- Neighbours, measured from the centre of a ball carriage's front face:
  - Carriage, 32 × 42 mm: four M3 threads, 4.5 mm deep, 25 mm apart across and 20 mm in height.
  - Lift rod's coupling, vertical, 4 mm in front of the face: a 5 mm shank that ends in a button 10 mm across and 3.5 mm thick, with two spanner flats 8 mm apart. At rest the button's top is at height 31.5.
  - Spring washer, 10 mm across, pressing down round the shank at height 35.5.
  - Cross arm, 20 mm high, against the front at heights 15.5 to 35.5: two M4 screws, 24 mm apart, at height 25.5.
- Job: join these, so that a soldering head rides on the carriage and hangs on the rod.
- When the hot tip touches the work, the button must run on 6 mm downwards before it pushes.
- The coupling must go in without being taken apart.
- A stuck head is pulled with 158 N.
- Light weight counts, as the joint bears it. 300 a year.

A T-slot, open at front and back, lets the plate slide onto the coupling. Its chamber is 9.5 mm high, the button's 3.5 mm plus 6 mm of float. The mouth is 5.6 mm wide for the 5 mm shank.

The lip over the button is 4 mm thick. Pulled with 158 N while the button's flats lie over the lip, each side carries 79 N about 4.1 mm from its root, which gives some 12 MPa on the 10 mm thick plate. The chamber's 2.5 mm corners suit a small end mill.

The arm's threads sit beside the slot with 2.5 mm of metal between them. The plate is 40 mm wide, and 51 mm high to reach from the carriage's screws to the spring washer.

Aluminium 6061 keeps the weight on the joint low; the plate is milled and left bare. The four carriage screws are sunk into the front.

The part in CadQuery (millimetres):

```python
"""Slide plate.

The origin lies on the plate's front face, 10 mm in front of the centre of the carriage's face; y points back, z up.
CARRIAGE_Z, SLIDE_Z, SLIDE_TOP and ARM_Z are heights above the machine's base plate.
"""

import cadquery as cq

CLEAR = {3: 3.4, 4: 4.5, 5: 5.5, 6: 6.6, 8: 8.5}
SINK = {3: 6, 4: 8, 5: 10}
SUNK = 0.4  # a head lies so far under the face
CARRIAGE_Z = 121.5
CARRIAGE_HOLES = [(x, z) for x in (-12.5, 12.5) for z in (-10, 10)]
SLIDE_W, SLIDE_T, SLIDE_Z, SLIDE_TOP = 40, 10, 106, 157
FLOAT = 6
SHANK_D = 5
LIP_T = 4
BUTTON_D = 10
BUTTON_L = 3.5
ARM_Z = 137
ARM_H = 20
ARM_PITCH = 24

top = SLIDE_TOP - CARRIAGE_Z

neck = (
    cq.Workplane("XZ", origin=(0, 0, top))
    .rect(SHANK_D + 0.6, 2 * LIP_T + 1)
    .extrude(-SLIDE_T)
)
# the coupling's button floats in this T-slot
slot = (
    cq.Workplane("XZ", origin=(0, 0, top - LIP_T - (BUTTON_L + FLOAT) / 2))
    .rect(BUTTON_D + 5, BUTTON_L + FLOAT)
    .extrude(-SLIDE_T)
    .edges("|Y")
    .fillet(2.5)
)

plate = (
    cq.Workplane("XZ", origin=(0, 0, top - (SLIDE_TOP - SLIDE_Z) / 2))
    .rect(SLIDE_W, SLIDE_TOP - SLIDE_Z)
    .extrude(-SLIDE_T)
    .cut(neck)
    .cut(slot)
    .faces("<Y")
    .workplane(origin=(0, 0, 0))
    .pushPoints(CARRIAGE_HOLES)
    .cboreHole(CLEAR[3], SINK[3], 3 + SUNK)
    .faces("<Y")
    .workplane(origin=(0, 0, ARM_Z + ARM_H / 2 - CARRIAGE_Z))
    .pushPoints([(-ARM_PITCH / 2, 0), (ARM_PITCH / 2, 0)])
    .hole(4)
)

result = plate
```
